The transparent hood of a slide-handling machine is a curved shell of 5 mm blue acrylic, open at its right side. This part closes that side.

1. Measured from the lower front corner inside the shell, the opening is 252 mm long and 161.5 mm high. Its upper front corner has a radius of 130 mm.
2. The outer face lies flush with the shell's edge.
3. The inner face carries a magnet, 8 mm across and 5 mm thick, centred 111 mm behind the front and 6 mm above the lower edge.
4. A fixed switch lies 15 mm inside the shell's outer edge. The gap from magnet to switch may be 7 mm at most.
5. Users look through it; xylene vapour is present.
6. Yearly need: 200.

The side should look like the shell and move with it when it warms, so I use the same blue acrylic. It is cut flat by laser, with no bends or holes.

A 5 mm thickness matches the shell. It leaves 15 − 5 − 5 = 5 mm between magnet and switch, inside the 7 mm limit. It also gives a cemented edge about 358 mm long and 5 mm wide, or 1,790 mm², along the front, the curve and the top.

The outline follows the inside of the shell, including the 130 mm radius. The lower and rear edges stay straight. The magnet is glued to the plain inner face, since a hole would start cracks near the edge.

Laser cutting leaves stress that the cement or solvent vapour can turn into crazing. The cut side is therefore annealed at 80 °C before it is cemented, and the cemented hood is annealed again at 80 °C. Splashes of liquid xylene remain a risk.

CAD program (OpenSCAD, mm):

```openscad
// Right cheek.

$fn = 360;

WAIST = 330;
ROOF = 498;
WALL_Y = 262;
ACRYLIC = 5;
HOOD_R = 135;
HOOD_Y = [4, WALL_Y - 1];
HOOD_Z = [WAIST + 1.5, ROOF];

CHEEK_DEPTH = HOOD_Y[1] - HOOD_Y[0] - ACRYLIC;
CHEEK_HEIGHT = HOOD_Z[1] - HOOD_Z[0] - ACRYLIC;
CHEEK_R = HOOD_R - ACRYLIC;

// The side profile, with its upper front corner rounded.
module cheek() {
    steps = $fn / 4;
    polygon(concat(
        [[0, 0], [CHEEK_DEPTH, 0], [CHEEK_DEPTH, CHEEK_HEIGHT]],
        [for (i = [0 : steps])
            let (a = 90 + 90 * i / steps)
            [CHEEK_R + CHEEK_R * cos(a), CHEEK_HEIGHT - CHEEK_R + CHEEK_R * sin(a)]]
    ));
}

module right_cheek() {
    rotate([90, 0, 90])
        linear_extrude(ACRYLIC)
            cheek();
}

right_cheek();
```
